- Closes the magnetic path behind the magnets of a drone motor's rotor, and holds them against spinning off.
- Heights are from the motor's mounting face.
- Fourteen magnets of alternate poles, 15.5 mm long, lie from 7.7 to 23.2 mm. Their backs are at 17.22 mm radius. Each pole face is 5.5 mm wide and carries about 1 T. Each magnet weighs 1 g.
- An aluminium cap enters the upper end with a spigot of 34.54 mm diameter, to be a tight press. Its rim, 37.5 mm across, rests on the end at 25.2 mm.
- Leads pass underneath; stay above 5 mm.
- The rotor is balanced with putty, which needs a place near the lower end.
- 13,500 rpm, outdoor air, 40,000 a year.

The path needs magnetic steel, and plain mild steel is the cheap one. The ring is turned inside and out in one chucking from tube, so bore and outside run true, and painted outside against rust.

The wall follows from the flux. Half of each pole's flux goes each way round: 5.5 mm × 1 T / 2 / 1.5 mm ≈ 1.8 T, about as much as mild steel takes. A 1 mm wall would be asked for 2.75 T. Strength is no issue, since each magnet pulls outward with only about 33 N at full speed.

The bore is 34.5 mm, a 0.04 mm press on the cap's spigot, and the outside is flush with the cap's rim at 37.5 mm. The length of 18.6 mm covers the magnets, 2 mm of spigot above them, and a 1.1 mm rim below for the putty. Chamfers of 0.3 mm lead in the spigot above and the magnets below.

CAD program (CadQuery, mm):

```python
"""Flux ring. The bore has a lead-in at each end: above for the bell, below for the magnets. The rim under the magnets takes the balancing putty."""

import cadquery as cq

BELL_D, RING_BORE, RING_Z, RING_H, RING_CHAMFER = 37.5, 34.5, 6.6, 18.6, 0.3

ring = (
    cq.Workplane("XY", origin=(0, 0, RING_Z))
    .circle(BELL_D / 2)
    .circle(RING_BORE / 2)
    .extrude(RING_H)
)
lower = ring.faces("<Z").edges()
upper = ring.faces(">Z").edges(cq.selectors.RadiusNthSelector(0))
ring = lower.add(upper).chamfer(RING_CHAMFER)

result = ring
```
